Through an opening in the underside of a humanoid's pelvis, a fitter reaches the screws that hold the upper body. The part wanted here closes that opening and carries the robot's inertial sensor. Measure from the middle of the pelvis, x across and y to the rear.

- Opening: 100 × 78 mm, centred, with 14 mm corners, in a flat face.
- The face is 110 mm wide and runs from y = −50 to 49. At the front a plate hangs below it.
- Four M3 threads, 7 mm deep, at x = ±48, y = −43 and 42.
- Sensor: 40 × 30 × 12 mm, 25 g, inside the pelvis at the centre. Its two ears, 3 mm thick, have M3 holes 32 mm apart along x. It must be removable from its support and must not drum as the robot walks.
- Dry indoor use; ten a year.

This is a flat plate with six holes, so I laser-cut it from 5052 sheet and tap two of them. Milling it from a block would add cost and no function.

The sheet is 3.04 mm. That gives the sensor's M3 screws six turns of thread without inserts or loose nuts, and it is stiff for a 25 g sensor on a span of 78 mm.

The outline is 108 × 93.4 mm with 4 mm corners. It overlaps the opening by 4 mm at the sides and 7.7 mm at front and rear, and stays 3.3 mm behind the hanging plate, so it drops away freely.

The four outer holes are 3.4 mm. Their rows lie at −43 and 42, but that doesn't key the lid: turned half round and moved 1 mm forward, it fits the same four threads, and the sensor then reports a forward lean as a backward one. The sensor's own two holes don't key it either. Before the lid is made, it needs an arrow to the front, 10 mm long, marked by the laser on the inner face at x = 0, from y = −20 to −30. Each time the lid has been off, hang the robot from a hoist before its drives go off, as its joints have no brakes and it would fold up. Then tip the pelvis forward by hand, and see that the sensor reports a forward lean. The sensor is screwed on at the bench, and lid and sensor go in together.

The model, in OpenSCAD:

```openscad
// Pelvis lid.

$fn = 96;

M3 = 3;
M3_CLEAR = 3.4;
PELVIS_REAR = 47;
PELVIS_HALF = 55;
LID_SCREWS = [for (s = [-1, 1], y = [-43, 42]) [s * 48, y]];
IMU_SCREWS = 32;
LID = 3.04;
CORNER = 4;
eps = 0.01;

function pair_of(pitch, centre = [0, 0]) =
    [for (s = [-1, 1]) centre + [s * pitch / 2, 0]];

module rounded_rectangle(size, r) {
    offset(r = r)
        square([size.x - 2 * r, size.y - 2 * r], center = true);
}

module drill(spots, d, depth) {
    for (spot = spots)
        translate([spot.x, spot.y, -eps])
            cylinder(d = d, h = depth + 2 * eps);
}

module lid() {
    difference() {
        linear_extrude(height = LID)
            rounded_rectangle([2 * PELVIS_HALF - 2, 2 * PELVIS_REAR - 0.6], CORNER);
        drill(LID_SCREWS, M3_CLEAR, LID);
        // A thread at its major diameter
        drill(pair_of(IMU_SCREWS), M3, LID);
    }
}

lid();
```
